Twelve of these hold a drag chain's tray beside a 12 m robot rail, so 2,400 are needed a year. Each is welded to the vertical face of a steel beam and sticks out level. The tray is 147 mm wide, its middle is 252 mm from that face, and it is screwed down with two M6, 25 mm either side of its middle.

At every second arm a length of tray ends 39 mm along the rail from the screws, and must be held up to its end. The beam's flat face gives 104 mm of height below the tray. Chain, leads and tray put about 25 kg on an arm, but allow 1 kN at the tip for a fitter's boot.

The tray's end sets the width. A tube 100 mm wide with 9 mm corners, centred on the screws, has a flat top that reaches 41 mm along the rail. That holds the tray up to its end at 39 mm.

I use 100 x 60 x 6 box tube in S235, sawn to 340 mm. The tray's outer edge is at 252 + 73.5 = 325.5 mm, so the arm carries its full width with 14.5 mm to spare. At 60 mm high it fits the beam's flat face and leaves room for a weld all round.

The boot's 1 kN at the tip bends the root with 340 N m. On a section modulus of 31,300 mm³, with the rounded corners taken off, that is 11 MPa. The 6 mm wall also takes the two M6 threads directly, at 227 and 277 mm from the beam, so nobody has to hold nuts inside a tube.

CAD program (build123d, mm):

```python
"""Tray arm."""

from collections import namedtuple
from build123d import *

PITCH = {3: 0.5, 4: 0.7, 5: 0.8, 6: 1, 8: 1.25, 10: 1.5, 12: 1.75, 16: 2, 20: 2.5}
BEAM_Y = 410
BEAM = (100, 150, 6, 9)
BEAM_OUT = BEAM_Y + BEAM[0] / 2
CHAIN_Y = 712
TRAY_ARM_L = 340
TRAY_ARM = (100, 60, 6, 9)
PX = (1, 0, 0)
PY = (0, 1, 0)
Holes = namedtuple("Holes", "plane points d depth kind sink")


def tapped(plane, points, d, depth, through=False):
    return Holes(plane, points, d, depth, "tapped through" if through else "tapped", None)


def pilot_hole(row):
    """Diameter and full depth of the drilling under a thread or a reamed hole."""
    if row.kind.startswith("tapped"):
        return round(row.d - PITCH[row.d] + 0.001, 1), row.depth + 2 * PITCH[row.d]
    return row.d - 0.2, row.depth + 0.5


def turned(profile, plane=Plane.XY):
    """A solid of revolution about the plane's z, from (radius, height) corners."""
    with BuildPart(mode=Mode.PRIVATE) as part:
        with BuildSketch(Plane(plane.origin, x_dir=plane.x_dir, z_dir=-plane.y_dir)):
            Polygon(*profile, align=None)
        revolve(axis=Axis(plane.origin, plane.z_dir))
    return part.part


def drill(*rows):
    """Cuts rows of holes in the part being built. Blind ones end in the drill's point."""
    tools = []
    for row in rows:
        top = [(0, 0.01), (row.sink[0] / 2, 0.01), (row.sink[0] / 2, -row.sink[1]), (row.d / 2, -row.sink[1])] if row.sink else [(0, 0.01), (row.d / 2, 0.01)]
        if row.kind.endswith("through"):
            end = [(row.d / 2, -row.depth - 0.01), (0, -row.depth - 0.01)]
        else:
            d, deep = pilot_hole(row)
            end = [(row.d / 2, -row.depth), (d / 2, -row.depth), (d / 2, -deep), (0, -deep - 0.3 * d)]
        tool = turned(top + end)
        tools += [row.plane.location * Pos(x, y) * tool for x, y in row.points]
    add(tools, mode=Mode.SUBTRACT)


def length_of(section, plane, length, *holes):
    """A length of box section (width, height, wall, corner) or of bar (width, height), from the plane."""
    with BuildPart() as piece:
        with BuildSketch(plane):
            if len(section) == 2:
                Rectangle(*section)
            else:
                w, h, wall, r = section
                RectangleRounded(w, h, r)
                RectangleRounded(w - 2 * wall, h - 2 * wall, r - wall, mode=Mode.SUBTRACT)
        extrude(amount=length)
        if holes:
            drill(*holes)
    return piece.part


TRAY_ARM_HOLES = [tapped(Plane.XY.offset(TRAY_ARM[1] / 2), [(0, CHAIN_Y - BEAM_OUT + y) for y in (-25, 25)], 6, TRAY_ARM[2], through=True)]
ALONG_Y = Plane((0, 0, 0), x_dir=PX, z_dir=PY)

result = length_of(TRAY_ARM, ALONG_Y, TRAY_ARM_L, *TRAY_ARM_HOLES)
```
